A gearhead's input hub has a larger bore than the motor shaft that it must drive. This part fills the space between them and passes the clamping force on.

- Motor shaft: 13.99 to 14.00 mm, plain; it reaches 26 mm into the hub.
- Hub: bore 16.0 mm, 27 deep, with a 0.5 mm radius at the floor. Its neck is slit, and a clamp squeezes the first 11 mm.
- A 2.5 mm spring pin comes in radially, 5.5 mm from the hub's open end and opposite the clamp's screw. Its tip stops 7.3 mm from the axis. It must keep this part from turning or sliding out while no motor is fitted.
- Torque: 3.82 N m peak, both ways, up to 6,000 rpm.
- The shaft must slide in by hand with the clamp slack, and come out again years later.
- 3,000 a year.

The part is a thin sleeve: 15.99 mm outside, 14.0 inside, 26.5 long. That is half a millimetre short of the hub's floor, so it clears the radius there.

A closed sleeve would resist the clamp. A 1.6 mm slit along the whole length lets it close on the shaft; taking up 0.02 mm of play on the diameter shortens the circumference by only 0.06 mm, so the slit never shuts.

The pin's hole is 2.7 mm, 5.5 mm from the end and opposite the slit. The sleeve therefore stays in line with the clamp, and the loose hole doesn't hinder the squeeze. The pin ends 0.3 mm short of the shaft.

C45 is strong enough, since friction carries the torque and the wall is simply pressed. Both diameters are turned in one chucking, so the wall is even and the shaft runs true. Then it is drilled, slit and tumbled, because a burr would score the shaft.

The model, in OpenSCAD:

```openscad
// Adapter bushing.

$fn = 96;

eps = 0.01;

BREAK = 0.3;  // broken edges
SNUG = 0.01;  // off the outside diameter, so that the sleeve slides into the hub
MOTOR_SHAFT_D = 14;
HUB_BORE = 16;
BUSHING_LENGTH = 26.5;
SLIT = 1.6;
CLAMP_W = 11;
CLAMP_PIN = [2.5, 8];
CLAMP_PIN_PLAY = 0.2;

CLAMP_PIN_HOLE = CLAMP_PIN[0] + CLAMP_PIN_PLAY;

// The turned outline, with all four corners broken.
module half_section() {
    outside = (HUB_BORE - SNUG) / 2;
    inside = MOTOR_SHAFT_D / 2;
    polygon([
        [outside - BREAK, 0],
        [outside, BREAK],
        [outside, BUSHING_LENGTH - BREAK],
        [outside - BREAK, BUSHING_LENGTH],
        [inside + BREAK, BUSHING_LENGTH],
        [inside, BUSHING_LENGTH - BREAK],
        [inside, BREAK],
        [inside + BREAK, 0]
    ]);
}

module bushing() {
    difference() {
        rotate_extrude() half_section();

        // outward, opposite the screw
        translate([0, 0, CLAMP_W / 2])
            rotate([0, -90, 0])
                cylinder(d = CLAMP_PIN_HOLE, h = HUB_BORE);

        translate([0, -SLIT / 2, -eps])
            cube([HUB_BORE, SLIT, BUSHING_LENGTH + 2 * eps]);
    }
}

bushing();
```
